- Supports one long side of a loose hatch in a cart's deck, flush with the deck around it.
- Datum: the face of the upright beam wall beside the hatch. The deck covers the first 13.5 mm, and the hatch's edge begins at 15 mm. Both plates are equally thick.
- Cross channels close the bay at both ends; their flange edges are 690 mm apart.
- Stiffeners under the hatch end 41 mm from the wall.
- A timber 100 mm wide may press 2.45 kN onto the hatch's edge.
- 80 a year.

Deck and hatch are equally thick, so a flat ledge tight under the deck brings the hatch level without any packing. Flat bar does that; an angle would add a leg with no job here.

I choose 30 x 5 mm S235. Of the 30 mm, the outer 15 mm carries the hatch, and 11 mm remains to the hatch's stiffeners. The load acts about 22.5 mm from the wall, which makes 55 N m. Counting only the 100 mm of bar under the timber, the modulus is 417 mm³ and the stress 132 MPa, against a yield point of 235 MPa.

The weld to the wall calls for a bevel. The deck shuts the upper side, so the weld can only be laid from below, and on a square edge a 5 mm fillet has a throat of 3.5 mm: over the same 100 mm its modulus is 204 mm³ and the stress 270 MPa, 15% past 235 MPa and with the root in tension. So the bar has a bevel of 4 mm x 45° along its lower edge at the wall and is welded through the full 5 mm, with the 1 mm left square at the root melted in; the weld then bears the same 132 MPa as the bar.

The bar is 688 mm long. The full 690 mm would leave no play between the channels, and one sawn slightly long wouldn't go in; with 2 mm less, the bar still locates itself within 1 mm either way for welding to the wall. It has no holes.

The part in OpenSCAD (millimetres):

```openscad
// Hatch ledge. The origin is the middle of the face that lies against the deck; X runs along the wall, whose face is at y = 15, and Z points down.

$fn = 96;

FLAT_T = 5;
HATCH_Y = -535;
RIB_Y = 1195;  // the back of the first cross channel, from the cart's middle
CROSS_B = 50;
CROSS_PITCH = 445;
CROSS_Y = [for (k = [0:3]) RIB_Y - k * CROSS_PITCH];
BAY_Y = [2 * HATCH_Y - CROSS_Y[3], CROSS_Y[3]];
LEDGE_PLAY = 1;  // at each end, between the channels' flanges
LEDGE_L = BAY_Y[1] - BAY_Y[0] - 2 * (CROSS_B + LEDGE_PLAY);
LEDGE_W = 30;
BEVEL = 4;  // for a weld through the full thickness, laid from below

module profile() {
    polygon([
        [-LEDGE_W / 2, 0],
        [LEDGE_W / 2, 0],
        [LEDGE_W / 2, FLAT_T - BEVEL],  // the lower edge at the wall
        [LEDGE_W / 2 - BEVEL, FLAT_T],
        [-LEDGE_W / 2, FLAT_T]
    ]);
}

rotate([90, 0, 90])
    linear_extrude(height = LEDGE_L, center = true)
        profile();
```
